A depth camera sits on each shoulder of a cleaning robot and looks out to the side, turned 25 degrees ahead and down. Each needs a housing on the outside of the shoulder. 2,400 a year.

Datum: the shoulder's flat outer face, with the viewing direction along it called forward. On the robot this points ahead and 45 degrees down.
- The camera is 90 × 25 × 25 mm and has its own bracket, 60 mm wide. Its front's centre is 30.5 mm out from the face and 8 mm forward. The front is tilted 25 degrees forward.
- The shoulder is 4.4 mm thick. Two 2.9 × 13 mm screws come from inside, 52 mm each side of the middle and 16 mm forward.
- The housing may stand out 55 mm at most.
- It brushes along shelves and gets wiped with cleaning agents.

The housing must pass along a shelf without catching, so every side slopes. The base is 148 × 73 mm and the front 122 × 44 mm, joined by straight-lined faces. The forward and rear ones are flat; the two ends are twisted, because the front is tilted and the base isn't. The highest edge stands 40 mm out. The forward side is steep: it rises 22 mm and leans back only 5 mm, so a shelf's end that runs squarely into it can still catch. The corner that leads as the robot drives ahead is just as steep. To pass a shelf's end, the base must reach 17 mm further in the robot's way ahead, so that these faces lean back about as far as they rise; the left and right housings then differ. The same slopes let the part leave the mould without slides.

I injection-mould it in PC-ABS, which is tough enough for knocks, with a front wall of 2.5 mm and sides of 2.1 to 3.2 mm. Strong alkaline cleaners and solvents can crack PC-ABS where it is under stress, so the cleaning agents still have to be tried on moulded housings with their screws tight. The front face lies parallel to the camera and only 0.5 mm ahead of it, so the housing's edge doesn't cut into the view. The window is 91.2 × 26.2 mm, measured square to the shoulder, and leaves 0.6 mm at each end of the camera. The camera hangs on its own bracket and a knock on the housing doesn't shift it.

Two bosses, 25 mm long, run from the base up to the front wall. The screws pass the 4.4 mm shoulder and bite 8.6 mm into them. No screw shows outside, and the bosses stand clear of the bracket.

The part in CadQuery (millimetres):

```python
"""Pod. The shoulder's outer face is z = 0, z points out from it, and forward is -y."""

from math import radians, tan
import cadquery as cq

Z = cq.Vector(0, 0, 1)
SIDES = (1, -1)  # left, right
PILOT = {2.9: 2.3, 4.2: 3.4, 4.8: 3.9}  # cored holes for thread-forming screws


def paired(points):
    """Each point, and its image on the right side."""
    return [(side * p[0], *p[1:]) for p in points for side in SIDES]


def whole(half):
    """A symmetric outline from the corners (u, v) of its +u half."""
    return [*half, *[(-p[0], *p[1:]) for p in reversed(half)]]


def outline(corners, grow=0.0):
    """The wire through corners (u, v), counterclockwise, with every side moved out by grow."""
    points = [cq.Vector(*c) for c in corners]
    moved = []
    for before, here, after in zip(points[-1:] + points, points, points[1:] + points[:1]):
        m, n = ((q - p).normalized().cross(Z) for p, q in ((before, here), (here, after)))
        moved.append(here + (m + n) * (grow / (1 + m.dot(n))))
    return cq.Wire.makePolygon(moved, close=True)


def bosses(pod, spots, length, screw):
    """Cored screw bosses; each spot is a boss's free end, and it reaches length to its wall."""
    spread = length * tan(radians(0.6))
    post = cq.Solid.makeCone(screw, screw + spread, length + 1.2)
    core = cq.Solid.makeCone(PILOT[screw] / 2, PILOT[screw] / 2 - spread, length)
    ends = cq.Workplane("XY").pushPoints(spots)
    return (
        pod
        .union(ends.eachpoint(lambda spot: post.moved(spot)))
        .cut(ends.eachpoint(lambda spot: core.moved(spot)))
    )


THIN = 2.5
CAMERA = (90, 25, 25)
POD_CAMERA_AT = (0, -8, 30.5)
POD_CAMERA = cq.Location(POD_CAMERA_AT, (1, 0, 0), 25)
POD_BASE = whole([(59, -33), (74, -14), (74, 18), (56, 40)])
POD_FACE = whole([(57, -22), (61, -18), (61, 18), (57, 22)])
POD_BOSSES = paired([(52, -16, 0)])

pod_form = cq.Workplane(obj=cq.Solid.makeLoft([
    outline(POD_BASE),
    outline(POD_BASE, -0.05).moved(cq.Location((0, 0, 2))),
    outline(POD_FACE).moved(POD_CAMERA * cq.Location((0, 0, 0.5))),
], True))

room = cq.Workplane(obj=cq.Solid.makeLoft([
    outline(POD_BASE, -2.6),
    outline(POD_FACE, -1.8).moved(POD_CAMERA * cq.Location((0, 0, 0.5 - THIN))),
], True))
room = room.edges().filter(lambda e: e.BoundingBox().zmax > 1).fillet(THIN / 2)

# The camera's opening narrows upward by 1 degree a side
grow = 0.6 + 10 * tan(radians(1))
opening = (
    cq.Workplane("XY", origin=(0, POD_CAMERA_AT[1] + 0.5, POD_CAMERA_AT[2] - 10))
    .placeSketch(
        cq.Sketch()
        .rect(CAMERA[0] + 2 * grow, CAMERA[1] + 2 * grow)
        .vertices()
        .fillet(11 + grow)
    )
    .extrude(20, taper=1)
)

pod = pod_form.cut(room)
pod = bosses(pod, POD_BOSSES, 25.3, 2.9).intersect(pod_form).cut(opening)

result = pod
```
